Needed 40 times a year: the piece through which an electric actuator raises a lift arm on a field carrier, exposed to soil and rain. With the arm's front pivot as datum, the arm's flat underside lies 12.5 mm below the pivot line and takes M6 bolts from above at 162 and 195 mm, while the actuator's 10 mm pin, in a bush 12 mm outside and 12 long, must sit at 146 mm along and 55 below. The actuator's fork has a slot 13 mm wide that reaches 23 mm past the pin; it pushes rearward with up to 1.5 kN, nearly parallel to the arm when raised and at about 40 degrees to it when lowered.

The push acts 42.5 mm below the arm's face, so it tries to peel the front of the lug away with 64 N m. The foot therefore runs rearward to 208 mm and pivots there. The front bolt, 46 mm ahead of that edge, carries about 1.3 kN, which is light for an M6.

The fork fixes the thickness: 12 mm S235 plate leaves 1 mm in the 13 mm slot and matches the bush. It also leaves 3 mm of steel on each side of an M6 thread cut into the plate's edge, so no welding is needed and the lug can be replaced.

The outline is laser-cut, with straight flanks from the foot to a 13 mm radius round the pin. That radius stays inside the fork's 23 mm, and the 7 mm of steel beside the bush sees only about 9 MPa. The eye is reamed to 12 mm for the pressed bush.

The model, in FreeCAD:

```python
"""Lift lug. Under the lift arm: x along it from its front pivot, y across."""

import math
import FreeCAD as App
import Part
from FreeCAD import Vector

LUG_T = 12
LINK_H = 25
BUSH_D = 12
EYE_R = 13
LUG_PIN, LUG_FRONT, LUG_REAR, LUG_BAR, LUG_BOLTS, LUG_TAP = (146, -55), 128, 208, 18, (162, 195), 17  # along and across the lift arm
Y = Vector(0, 1, 0)


def tangent(point, centre, radius, side):
    """Where a line from the point touches the circle."""
    turn = math.atan2(point[1] - centre[1], point[0] - centre[0]) + side * math.acos(radius / math.dist(point, centre))
    return centre[0] + radius * math.cos(turn), centre[1] + radius * math.sin(turn)


def fillet_corner(shape, x, y, radius):
    """Round the upright edge at that corner of the outline."""
    middle = Vector(x, y, LUG_T / 2)
    edges = [e for e in shape.Edges if e.CenterOfMass.distanceToPoint(middle) < 0.01]
    return shape.makeFillet(radius, edges)


top = -LINK_H / 2
heel = (LUG_BOLTS[1] - 10, top - LUG_BAR)

front = Vector(LUG_FRONT, top, 0)
eye_front = Vector(*tangent((LUG_FRONT, top), LUG_PIN, EYE_R, 1), 0)
eye_bottom = Vector(LUG_PIN[0], LUG_PIN[1] - EYE_R, 0)
eye_rear = Vector(*tangent(heel, LUG_PIN, EYE_R, -1), 0)

outline = Part.Wire([
    Part.LineSegment(front, eye_front).toShape(),
    Part.Arc(eye_front, eye_bottom, eye_rear).toShape(),
    *Part.makePolygon([
        eye_rear,
        Vector(*heel, 0),
        Vector(LUG_REAR, top - LUG_BAR, 0),
        Vector(LUG_REAR, top, 0),
        front,
    ]).Edges,
])
lug = Part.Face(outline).extrude(Vector(0, 0, LUG_T))
lug = fillet_corner(lug, *heel, 3)
lug = fillet_corner(lug, LUG_REAR, top - LUG_BAR, 5)

lug = lug.cut(Part.makeCylinder(BUSH_D / 2, LUG_T, Vector(*LUG_PIN, 0)))

bolt = Vector(LUG_BOLTS[0], top, LUG_T / 2)
lug = lug.cut(Part.makeCylinder(6 / 2, LUG_TAP, bolt, -Y))  # tapped M6
lug = lug.cut(Part.makeCylinder(5 / 2, LUG_TAP + 3, bolt, -Y))
bolt = Vector(LUG_BOLTS[1], top, LUG_T / 2)
lug = lug.cut(Part.makeCylinder(6 / 2, LUG_BAR, bolt, -Y))

result = lug
Part.show(result)
```
